At the top of an autosampler's post, this part joins the upright post to a level arm with two long probes. Heights are from the post's shoulder.

- Post: 10 mm, stepped to 7.98 mm for its last 8.5 mm. A flat, 0.5 mm deep, is centred 4.5 mm up and faces away from the arm's long end.
- Arm: 10 mm rod, its centre 17 mm up. It crosses the post's axis, reaches 134 mm one way and ends 13 mm the other way.
- The arm has a flat on top, over the axis, for locking it, and an upright 3 mm hole 9 mm out on the long side, which is parallel to the probes and sets them plumb.
- Swing torque up to 0.9 N m; the probes weigh 0.05 kg.
- The arm must come off for service. It is in full view, near reagents.
- 150 systems a year, one in each.

Post, arm, dowel and two screws meet here within 28 mm of height, so every wall counts. Brass C360 turns and drills cleanly and holds short threads well. Its weak spot is ammonia, which can crack brass under lasting stress, as round the pressed dowel: where reagents give it off, the block must be of stainless steel 303. The block is turned from bar, and its cross holes are made in a jig.

From below, the height adds up as a 9 mm socket for the post, 3 mm of metal, the 10.05 mm arm bore, and 6 mm above it for an M4 lock screw that presses on the arm's flat. The block rests on the post's shoulder, as the socket is 0.5 mm deeper than the post's end.

A diameter of 27 mm brings the arm's short end about flush and leaves 3 mm outside the dowel. The dowel's hole, 2.98 mm for a press fit, runs up from below through the arm. An M4 set screw bears on the post's flat; 0.9 N m takes 120 N of friction at the screw's point, 3.5 mm from the axis, and as much at the socket's far side, at 4 mm. For service this screw is slackened and the arm lifts off with the block: the dowel sits flush in a blind hole and can't be driven out, so the two stay together.

The model, in build123d:

```python
"""Arm block. The post's shoulder is at z = 399, and the arm's long end points to -x."""

import math
from build123d import *

PRESS = 0.02
POST_END_D = 8
BLOCK_D, BLOCK_Z, BLOCK_SOCKET, BLOCK_SCREW_Z = 27, (399, 427), 9, 403.5
ARM_D = 10
ARM_Z = 416
ARM_PIN = (3, 24)
ARM_PIN_X = -9
ADD = Mode.ADD
CUT = Mode.SUBTRACT
WAYS = {"X": (1, 0, 0), "Y": (0, 1, 0), "Z": (0, 0, 1)}


def across(axis, at):
    return {"X": Plane.YZ.offset(at), "Y": Plane.XZ.offset(-at), "Z": Plane.XY.offset(at)}[axis]


def line_through(corners, closed=False):
    """Straight lines from corner to corner, rounded where a corner has a radius."""
    spots, ends, edges = [Vector(*c[:2]) for c in corners], [], []
    for k, (c, p) in enumerate(zip(corners, spots)):
        if len(c) < 3 or not c[2]:
            ends.append((p, None, p))
            continue
        back, on = (spots[k - 1] - p).normalized(), (spots[(k + 1) % len(spots)] - p).normalized()
        half = math.acos(back.dot(on)) / 2
        leg, crown = c[2] / math.tan(half), c[2] / math.sin(half) - c[2]
        ends.append((p + back * leg, p + (back + on).normalized() * crown, p + on * leg))
    for k, (a, middle, b) in enumerate(ends):
        if middle is not None:
            edges.append(Edge.make_three_point_arc(a, middle, b))
        if (closed or k < len(ends) - 1) and ((ahead := ends[(k + 1) % len(ends)][0]) - b).length > 1e-5:
            edges.append(Edge.make_line(b, ahead))
    return Wire(edges)


def rounds(axis, a, b, d, at=((0, 0),), mode=ADD):
    with BuildSketch(across(axis, a)) as circles:
        with Locations(*at):
            Circle(d / 2)
    extrude(circles.sketch, b - a, dir=WAYS[axis], mode=mode)


def holes(axis, a, b, d, at=((0, 0),)):
    rounds(axis, a, b, d, at, CUT)


def turned(profile, axis="Z", at=(0, 0), mode=ADD):
    """A body of revolution from corners (diameter, place along the axis)."""
    origin = {"X": (0, *at), "Y": (at[0], 0, at[1]), "Z": (*at, 0)}[axis]
    side = Vector(WAYS["Y" if axis == "X" else "X"])
    with BuildSketch(Plane(origin, x_dir=side, z_dir=side.cross(Vector(WAYS[axis])))) as section:
        add(Face(line_through([(c[0] / 2, *c[1:]) for c in profile], closed=True)))
    revolve(section.sketch, Axis(origin, WAYS[axis]), mode=mode)


def drilled(axis, mouth, floor, d, at=((0, 0),)):
    """A blind hole that ends in the drill's point."""
    for spot in at:
        turned([(0, mouth), (d, mouth), (d, floor), (0, floor + math.copysign(0.3 * d, floor - mouth))], axis, spot, CUT)


def pair(u):
    return (-u, u)


ARM_BLOCK = [(0, BLOCK_Z[0]), (BLOCK_D - 2, BLOCK_Z[0]), (BLOCK_D, BLOCK_Z[0] + 1), (BLOCK_D, BLOCK_Z[1] - 1), (BLOCK_D - 2, BLOCK_Z[1]), (0, BLOCK_Z[1])]

with BuildPart() as block:
    turned(ARM_BLOCK)
    holes("Z", BLOCK_Z[0], BLOCK_Z[0] + BLOCK_SOCKET, POST_END_D)
    holes("X", *pair(BLOCK_D), ARM_D + 0.05, [(0, ARM_Z)])
    holes("X", 0, BLOCK_D, 4, [(0, BLOCK_SCREW_Z)])  # M4
    holes("Z", ARM_Z, BLOCK_Z[1], 4)  # M4
    drilled("Z", BLOCK_Z[0], BLOCK_Z[0] + ARM_PIN[1] + 1, ARM_PIN[0] - PRESS, [(ARM_PIN_X, 0)])

result = block.part
```
